One body per slide table, 1,200 a year, dry workshop. x runs from front face (0) to rear face (200), y from the centre, z from the base.

- Screw axis: z 27; a 27.8 mm ring slides along it.
- Front cover: 40.7 mm flange seated at x 5.5, four M3 at ±12.2, ±12.2 from the axis.
- Bearing holder: 34 mm to x 184, then M30 x 1 to 174.
- Belt case: four M4 at ±16, ±18 from the axis, 4 mm pin at 8, -20.
- Guide block: 27.8 wide, on z 53; M5 at x 20.5 and 62.5, 4 mm pins at 31.5 and 51.5.
- Table: 45 wide, above z 57.
- Machine bed: M8 at x 34, 78, 122, 166, y ±15; 5 mm pins at x 56, 144.

Grease must reach the screw at x 125; slim switches clip to a flank. Loads: 180 N along the axis, up to 750 N at an end stop, 18 N·m pitching.

Nearly everything here runs the full length, so the body is a 6063-T6 extrusion. The die gives the bore, the flank grooves and the 29 mm channel for the guide block. Milling then finishes base, top and ends, the bore is cut to 28 H8 from both ends, and the part is anodised with its fits masked.

The flanks follow a 22.5 mm radius round the screw axis. That leaves 8.5 mm of wall at the bore and 5.5 mm round the 34 mm holder seat. The body is 46 mm wide, and its top strips end at 55.5, 1.5 mm under the table.

A shallow arch, 19 mm wide and 2 mm high, leaves two flat feet to mill. The M8 threads are 11 mm deep in these feet, and their tap drills stay 4 mm from the bore. Above the bore the guide's M5 threads are 8.5 mm deep, with 2.2 mm left under the drill's full diameter and 0.9 mm under its 118° point. The grease hole goes right through at x 125 and is tapped M5 for a closing screw.

The model, in build123d:

```python
"""Body."""

from math import sqrt
from build123d import *

AXIS_Z = 27  # screw axis above the base
LEAD_IN, SEAM = 0.5, 0.3  # chamfers of fits, and of the edges where the housing's pieces meet
PITCH = {2.5: 0.45, 3: 0.5, 4: 0.7, 5: 0.8, 6: 1, 8: 1.25}
TAP_DRILL = {2.5: 2.05, 3: 2.5, 4: 3.3, 5: 4.2, 6: 5, 8: 6.8}
FINE = 1  # pitch of the bearing holder's thread
RELIEF_W = 2  # thread reliefs
BODY_L, BODY_W, BODY_H = 200, 46, 55.5
FOOT_H, ARCH_W, ARCH_H = 10.5, 19, 2
GROOVE_W, GROOVE_DEPTH = 3.5, 3
RIDGE_TOP = 16.5
BAND_R, BAND_Z = 22.5, (18.5, 39)
STRIP_Z = 41
SEAT_W, SEAT_Z = 29, 53  # channel for the guide block
BORE_D = 28  # bored H8
RECESS_D, RECESS_DEPTH = 41, 5.5
COVER_SCREWS = [(y, z) for y in (-12.2, 12.2) for z in (-12.2, 12.2)]
GREASE_X = 125  # at full stroke this M5 hole lies open, over the bare screw
CASE_SCREWS = [(y, z) for y in (-16, 16) for z in (-18, 18)]  # their heads stand clear of the belt
CASE_DOWEL = (8, -20)  # clocks the belt case
BASE_THREADS = [(34 + 44 * k, y) for k in range(4) for y in (-15, 15)]  # M8, in two rows because the bore lies over the centre line
BASE_DOWEL_D, BASE_DOWEL_DEPTH, BASE_DOWEL_X, BASE_SLOT_X, BASE_SLOT_L = 5, 5, 56, 144, 6  # for ISO 2338 pins, 5H9
BASE_TAP, SEAT_TAP, FRONT_TAP, REAR_TAP = 11, 8.5, 7.5, 10  # thread depths
ACCESS_X = [20.5 + 42 * k for k in range(4)]
BLOCK_X = (ACCESS_X[0] + ACCESS_X[1]) / 2
BLOCK_SCREWS, BLOCK_DOWELS = [x - BLOCK_X for x in ACCESS_X[:2]], [-10, 10]
DOWEL_L, DOWEL_DRILL, DOWEL_SEAT_D = 10, 3.8, 3.98
HOLDER_X = 174
HOLDER_D = 34
HOLDER_M = 30
HOLDER_NOSE = 10
HOLDER_TAP = 12
HOLDER_SEAT = BODY_L - HOLDER_X - HOLDER_NOSE
FROM_TOP = (Align.CENTER, Align.CENTER, Align.MAX)


def axial(x, y=0, z=0, way=1):
    """Place for a piece whose own z runs along the product's x; y and z count from the screw axis."""
    return Plane((x, y, AXIS_Z + z), x_dir=(0, way, 0), z_dir=(way, 0, 0)).location


def drill_depth(size, depth):
    return round(depth + 1.6 * PITCH[size], 1)


def bore(d, depth):
    Cylinder(d / 2, depth, align=FROM_TOP, mode=Mode.SUBTRACT)


def lead_in(d, size=LEAD_IN):
    Cone(d / 2, d / 2 + size, size, align=FROM_TOP, mode=Mode.SUBTRACT)


def tapped(size, depth):
    bore(size, depth)
    bore(TAP_DRILL[size], drill_depth(size, depth))


def dowel_hole(d, depth):
    bore(d, depth)
    bore(DOWEL_DRILL, depth + 1)
    lead_in(d, 0.3)


def body_section():
    side, groove_y = BODY_W / 2, BODY_W / 2 - GROOVE_DEPTH + GROOVE_W / 2
    low, high = [(sqrt(BAND_R**2 - (z - AXIS_Z) ** 2), z) for z in BAND_Z]
    with BuildSketch() as section:
        with BuildLine():
            FilletPolyline((0, ARCH_H), (ARCH_W / 2, ARCH_H), (ARCH_W / 2, 0), radius=1.5)
            Line((ARCH_W / 2, 0), (side, 0))
            FilletPolyline((side, 0), (side, FOOT_H), (groove_y, FOOT_H), radius=0.4)
            ThreePointArc((groove_y, FOOT_H), (side - GROOVE_DEPTH, FOOT_H + GROOVE_W / 2), (groove_y, FOOT_H + GROOVE_W))
            FilletPolyline((groove_y, FOOT_H + GROOVE_W), (side, FOOT_H + GROOVE_W), (side, RIDGE_TOP), low, radius=0.4)
            ThreePointArc(low, (BAND_R, AXIS_Z), high)
            FilletPolyline(high, (high[0], STRIP_Z), (side, STRIP_Z), (side, BODY_H), (SEAT_W / 2, BODY_H), (SEAT_W / 2, SEAT_Z), radius=0.5)
            Polyline((SEAT_W / 2, SEAT_Z), (0, SEAT_Z), (0, ARCH_H))
        make_face()
        mirror(about=Plane.YZ)
        with Locations((0, AXIS_Z)):
            Circle(BORE_D / 2, mode=Mode.SUBTRACT)
    return section.sketch


with BuildPart() as body:
    extrude(Plane.YZ * body_section(), BODY_L, dir=(1, 0, 0))
    # Recess for the rod cover
    with Locations(axial(0, way=-1)):
        bore(RECESS_D, RECESS_DEPTH)
        lead_in(RECESS_D, SEAM)
    with Locations(axial(RECESS_DEPTH, way=-1)):
        lead_in(BORE_D)
    with Locations([axial(RECESS_DEPTH, y, z, -1) for y, z in COVER_SCREWS]):
        tapped(3, FRONT_TAP)
    # Seat H7 and thread for the bearing holder
    with Locations(axial(BODY_L)):
        bore(HOLDER_D, HOLDER_SEAT)
        bore(HOLDER_M, HOLDER_SEAT + HOLDER_TAP)
        bore(HOLDER_M - FINE, HOLDER_SEAT + HOLDER_TAP + RELIEF_W)
        lead_in(HOLDER_D)
    with Locations([axial(BODY_L, y, z) for y, z in CASE_SCREWS]):
        tapped(4, REAR_TAP)
    with Locations(axial(BODY_L, *CASE_DOWEL)):
        dowel_hole(DOWEL_SEAT_D, DOWEL_L / 2)
    # Guide block's screws and dowels
    with Locations([(BLOCK_X + x, 0, SEAT_Z) for x in BLOCK_SCREWS]):
        tapped(5, SEAT_TAP)
    with Locations([(BLOCK_X + x, 0, SEAT_Z) for x in BLOCK_DOWELS]):
        dowel_hole(DOWEL_SEAT_D, DOWEL_L / 2)
    # Grease hole
    with Locations((GREASE_X, 0, SEAT_Z)):
        bore(5, SEAT_TAP)
        bore(TAP_DRILL[5], SEAT_Z - AXIS_Z)
    # Base
    with Locations([Location((x, y, 0), (180, 0, 0)) for x, y in BASE_THREADS]):
        tapped(8, BASE_TAP)
    with BuildSketch(Plane.XY.offset(ARCH_H)):
        with Locations((BASE_DOWEL_X, 0)):
            Circle(BASE_DOWEL_D / 2)
        with Locations((BASE_SLOT_X, 0)):
            SlotOverall(BASE_SLOT_L, BASE_DOWEL_D)
    extrude(amount=BASE_DOWEL_DEPTH, mode=Mode.SUBTRACT)

result = body.part
```
